The bed of a sheet-cutting machine has two lengthwise beams of mild steel tube. This part closes one open end of a beam.

- The tube is 160 mm wide and 240 high with 8 mm walls. Its corners are R16 outside and R8 inside, and its end is sawn square.
- Close the tube to scrap and sparks for the life of the machine; a little fine dust inside does no harm.
- The joint to the tube is permanent. It must not stand out past the tube's sides, because other pieces lie against them.
- Air inside the beam must be able to escape at each end while the frame is heated.
- A cover stands 68 mm in front of the tube's end.
- No working load reaches the part.
- 800 are needed a year.

The part carries nothing, so the weld shapes it. Mild steel S235 matches the tube, and a flat blank cut by laser needs no tool.

The cap lies on the sawn end instead of inside it, so the tube's inner size doesn't matter. At 152 x 232 mm it is 4 mm smaller than the tube all round. Half of the 8 mm wall is covered and the other half is a ledge for a fillet weld, which stays inside the tube's outline. Corners of R12 follow the tube's R16 at the same 4 mm, so the ledge is even all the way.

At 6 mm the plate is close to the wall's thickness and takes the same weld heat. A 12 mm hole in the middle lets the air out.

The model, in build123d:

```python
"""Beam cap."""

from build123d import *

LEG = 160
LEG_WALL = 8
SIDE_H = 240
CAP_T = 6
STANDING = (Align.CENTER, Align.CENTER, Align.MIN)
CUT = Mode.SUBTRACT


def rod(d, z0, z1, at=((0, 0),), mode=Mode.ADD):
    with Locations(*[(x, y, z0) for x, y in at]):
        Cylinder(d / 2, z1 - z0, align=STANDING, mode=mode)


def slab(w, h, r, z0, z1, at=((0, 0),), plane=Plane.XY, mode=Mode.ADD, taper=0):
    """A rectangle with round corners, extruded from z0 to z1 along the plane's normal."""
    with BuildSketch(plane.offset(z0)) as outline:
        with Locations(*at):
            RectangleRounded(w, h, r)
    extrude(outline.sketch, z1 - z0, taper=taper, mode=mode)


with BuildPart() as cap:
    slab(LEG - LEG_WALL, SIDE_H - LEG_WALL, 12, 0, CAP_T)
    rod(12, 0, CAP_T, mode=CUT)  # vent

result = cap.part
```
